Wires pass up through the hollow input shaft of a robot's base gear. The shaft spins at up to 5,700 rpm, and they must never touch it. Design what keeps them apart.

Datum is the level of the milled spots on the shoulder's floor, on the turning axis; depths count down. The floor is 8 mm thick there and has a 27 mm bore, with a recess 36 mm wide that goes 2 mm below the datum. The foot of a cable bracket will be screwed to the floor and lies across the recess. The spinning bore is 29 mm wide, from 9 to 74 mm deep, and screw heads turn with it down to 77 mm. Beside the axis, a fixed plate comes within 17 mm of it at 79.5 to 85.5 mm deep. A second cable bracket, screwed under that plate, hangs down from there and comes within 9 mm of the axis.

The bundle is about 10 mm thick and twists 170 degrees each way, rubbing as it does. The part turns with the shoulder. We build 1,500 robots a year.

A smooth tube fixed in the floor and hanging through the shaft keeps the wires off everything that spins. I turn it from acetal rod, which is slippery and kind to insulation. At 1,500 a year a lathe will do, and it needs no mould. The tube could be moulded too: half a degree of draft takes 1.5 mm off the bore at its narrow end, and the 21.5 mm left is still ample, so a mould is worth pricing if the numbers grow.

The tube is 26.6 mm outside, 1.2 mm clear of the spinning bore all round. A 1.8 mm wall leaves 23 mm inside, ample for the bundle to twist. It is 84 mm long and ends 7 mm beyond the last turning screw head, 1.5 mm above the level of the fixed bracket, so it can't be made longer.

Only a short neck under the collar is 27.05 mm, a light press in the floor's bore, so it goes in without force along its whole length. The 33 mm collar lies flush in the 2 mm recess, and the bracket's foot keeps it down. Both mouths are flared where wires bend over them.

CAD program (CadQuery, mm):

```python
"""J1 liner."""

import cadquery as cq

LINERS = {"J1": (27, 23, 84, 33), "J4": (16, 12.5, 66, 33)}  # outside, bore, length, collar; what the harness is tied to keeps the collar down
LINER_COLLAR = 2


def liner_profile(joint):
    """A cable liner hangs from its collar at z = 0; its neck is 0.05 tight in the link."""
    outside, bore, length, collar = LINERS[joint]
    tube, neck = outside / 2 - 0.2, outside / 2 + 0.025
    shank = [(tube, -length), (tube, -8), (neck, -6.5), (neck, -LINER_COLLAR), (collar / 2, -LINER_COLLAR), (collar / 2, 0)]
    return [(bore / 2, 2 - length), (bore / 2 + 0.6, -length), *shank, (bore / 2 + 1.5, 0), (bore / 2, -1.5)]


profile = liner_profile("J1")

result = cq.Workplane("XZ").polyline(profile).close().revolve(360, (0, 0, 0), (0, 1, 0))
```
